- Inner wall of a gear reducer; carries the rear bearings of two shafts. Works in oil.
- Datum, mm: output axis (x, y up), output shaft shoulder (z rearward).
- Output bearing: outside 52, z 119–134, about 8 kN radial, must float 0.5 rearward.
- Countershaft bearing at y 55: outside 47, z 118–132, 3.1 kN radial, takes 0.5 kN rearward thrust after 0.25 of play.
- Posts in the case end at z 124, with M6 threads at (±14, 91.5) and (±44.5, −35), and 6 mm dowels at (33, 90) and (−20, −51).
- A gear of radius 44.8 turns ahead of z 115 on the output axis. Another, radius 43.5 at y 55, turns behind z 142; its 32 mm hub reaches forward to the countershaft bearing.
- Case interior: x ±50.6 below y −28 and ±52.6 above y −24, y −57.7 to 99, upper corners bevelled from (52.6, 74) to (35.7, 99). Rails fill the lower corners, beyond x ±37 and below y −42, back to z 133.
- Goes in from the rear, over bearings already on their shafts.
- 5,000 a year.

Both bearings push mainly sideways, so the wall should lie in their plane. I use a 6 mm web at z 125 to 131, inside the width of both bearings and close to the post faces, which keeps bending small. Ribs run from the bearing bosses to each screw and dowel pad.

Die-cast A380 suits this ribbed plate and its number. Only the pads, the front faces of the bosses, the bores and the holes are machined, in one set-up, so the bores stay true to the dowels. Between the two bores 5.5 mm remains. It needs no paint in oil.

Each bore ends in a floor: 0.5 behind the output bearing, so that it floats, and 0.25 behind the countershaft's, which takes the thrust. The floors are open in the middle for shaft and hub. Bore mouths are chamfered, since the wall slides over outer rings already in place. One dowel enters a round hole, the other a slot of 6.02 × 7. The wall ends at z 137, leaving 5 mm before the rear gear for low screw heads.

The part in FreeCAD (millimetres):

```python
"""Support."""

import FreeCAD as App
import Part
from FreeCAD import Vector
from math import atan2, degrees, radians, tan

COUNTER_Y = 55
DRAFT = 1
CORE_DRAFT = 2
STOCK = 0.5  # on the machined faces of castings
FLOAT = 0.5  # end room of a floating bearing, and end play of the countershaft
RIB_W = 4
WEB_W = 26
LEDGE_Z, POST_D, LEDGE_D = 124, 11, 12  # posts that carry the support
FOOT_X, COLUMN_Y = 44.5, -35
POST_SCREWS = [(14, 91.5), (-14, 91.5), (-FOOT_X, COLUMN_Y), (FOOT_X, COLUMN_Y)]
POST_DOWELS = [(33, 90), (-20, -51)]  # on the roof and on the floor, so that the bearings lie between them
POST_HOLE_D = 6.6
DOWEL_D = 6
DOWEL_SLOT_W, DOWEL_SLOT_L = 6.02, 7  # 6 F8, for the second dowel
OUT_REAR = (25, 52, 15, 119)  # NJ205, floating
COUNTER_REAR = (20, 47, 14, 118)  # NJ204, takes the rearward thrust
SUPPORT_FRONT_Z, SUPPORT_WEB_Z, SUPPORT_Z = 117, (125, 131), 137  # the wall that carries both rear bearings
SUPPORT = [(50.2, -41), (50.2, -29), (39, 20), (39, 96), (-20, 97.6), (-39, 60), (-39, 20), (-50.2, -29), (-50.2, -41), (-33, -41), (-27, -57), (-15, -57), (8, -41)]


def rear(bearing):
    return bearing[3] + bearing[2]


SUPPORT_SEATS = [(OUT_REAR[1], 0, rear(OUT_REAR) + FLOAT), (COUNTER_REAR[1], COUNTER_Y, rear(COUNTER_REAR) + FLOAT / 2)]  # bore, height, floor


def pin(d, z0, z1, x, y, angle):
    """A cone that narrows from z0 to z1."""
    height = abs(z1 - z0)
    return Part.makeCone(
        d / 2, d / 2 - height * tan(radians(angle)), height, Vector(x, y, z0), Vector(0, 0, z1 - z0)
    )


def dowel_seats(pair, z0, z1):
    """A reamed hole locates the piece. A short slot that points at it stops the piece turning, whatever the dowels' distance."""
    (x0, y0), (x1, y1) = pair
    hole = Part.makeCylinder(DOWEL_D / 2, z1 - z0, Vector(x0, y0, z0))
    angle = degrees(atan2(y1 - y0, x1 - x0))
    r = DOWEL_SLOT_W / 2
    h = DOWEL_SLOT_L / 2 - r
    outline = Part.Wire([
        Part.LineSegment(Vector(-h, -r, 0), Vector(h, -r, 0)).toShape(),
        Part.Arc(Vector(h, -r, 0), Vector(h + r, 0, 0), Vector(h, r, 0)).toShape(),
        Part.LineSegment(Vector(h, r, 0), Vector(-h, r, 0)).toShape(),
        Part.Arc(Vector(-h, r, 0), Vector(-h - r, 0, 0), Vector(-h, -r, 0)).toShape(),
    ])
    slot = Part.Face(outline).extrude(Vector(0, 0, z1 - z0))
    slot.rotate(Vector(0, 0, 0), Vector(0, 0, 1), angle)
    slot.translate(Vector(x1, y1, z0))
    return [hole, slot]


def bar(a, b, width, z0, z1, angle):
    """A bar from a to b, drawn from z0 to z1 and narrowing by the angle."""
    start = Vector(a[0], a[1], 0)
    along = Vector(b[0], b[1], 0) - start
    side = Vector(-along.y, along.x, 0).normalize()
    w0 = width / 2
    w1 = w0 - abs(z1 - z0) * tan(radians(angle))
    corners = [start + side * w + Vector(0, 0, z) for w, z in ((-w0, z0), (w0, z0), (w1, z1), (-w1, z1))]
    return Part.Face(Part.makePolygon(corners + corners[:1])).extrude(along)


def rounded(points, radius, inset, z):
    """The counterclockwise outline with its corners rounded, then moved inwards by the inset."""
    corners = [Vector(x, y, z) for x, y in points]
    arcs = []
    for before, corner, after in zip(corners[-1:] + corners[:-1], corners, corners[1:] + corners[:1]):
        n0 = (corner - before).cross(Vector(0, 0, 1)).normalize()
        n1 = (after - corner).cross(Vector(0, 0, 1)).normalize()
        turn = 1 if n0.cross(n1).z > 0 else -1  # -1 in a hollow corner
        centre = corner - (n0 + n1) * (turn * radius / (1 + n0.dot(n1)))
        reach = turn * radius - inset
        arcs.append([centre + n * reach for n in (n0, (n0 + n1).normalize(), n1)])
    edges = []
    for arc, following in zip(arcs, arcs[1:] + arcs[:1]):
        edges.append(Part.Arc(*arc).toShape())
        edges.append(Part.LineSegment(arc[2], following[0]).toShape())
    return Part.Wire(edges)


def support_casting():
    """The web lies in the plane of the bearings and close on the posts, so that their load doesn't bend it"""
    (web_front, web), front = SUPPORT_WEB_Z, SUPPORT_FRONT_Z - STOCK
    inset = (web - web_front) * tan(radians(CORE_DRAFT))
    plate = Part.makeLoft([rounded(SUPPORT, 6, 0, web), rounded(SUPPORT, 6, inset, web_front)], True, True)
    pieces = []
    for end in (front, SUPPORT_Z):
        pieces.append(bar((0, 0), (0, COUNTER_Y), WEB_W, end, web, -1.5))
        for d, y, _ in SUPPORT_SEATS:
            pieces.append(pin(d + 9, end, web, 0, y, -1.5))
    for x, y in POST_SCREWS + POST_DOWELS:
        for end in (LEDGE_Z - STOCK, SUPPORT_Z):
            pieces.append(pin(POST_D - 0.4, end, web, x, y, -DRAFT))
        pieces.append(bar((0, COUNTER_Y * (y > 0)), (x, y), RIB_W, SUPPORT_Z - 0.5, web, -3))
    support = plate
    for piece in pieces:
        support = support.fuse(piece)
    support = support.removeSplitter()
    for d, y, floor in SUPPORT_SEATS:
        support = support.cut(pin(d - 6, floor - STOCK, SUPPORT_Z, 0, y, 4))
    return support


support = support_casting().cut(Part.makeBox(300, 300, 5, Vector(-150, -150, SUPPORT_FRONT_Z - 5)))
for d, y, floor in SUPPORT_SEATS:
    profile = Part.makePolygon([
        Vector(0, 0, SUPPORT_FRONT_Z),
        Vector((d + 1) / 2, 0, SUPPORT_FRONT_Z),
        Vector(d / 2, 0, SUPPORT_FRONT_Z + 0.5),
        Vector(d / 2, 0, floor),
        Vector(0, 0, floor),
        Vector(0, 0, SUPPORT_FRONT_Z),
    ])
    seat = Part.Face(profile).revolve(Vector(0, 0, 0), Vector(0, 0, 1), 360)
    seat.translate(Vector(0, y, 0))
    support = support.cut(seat)
for x, y in POST_SCREWS + POST_DOWELS:
    support = support.cut(Part.makeCylinder(LEDGE_D / 2, 1, Vector(x, y, LEDGE_Z - 1)))
for x, y in POST_SCREWS:
    support = support.cut(Part.makeCylinder(POST_HOLE_D / 2, SUPPORT_Z - LEDGE_Z, Vector(x, y, LEDGE_Z)))
for seat in dowel_seats(POST_DOWELS, LEDGE_Z, SUPPORT_Z):
    support = support.cut(seat)

result = support.removeSplitter()
Part.show(result)
```
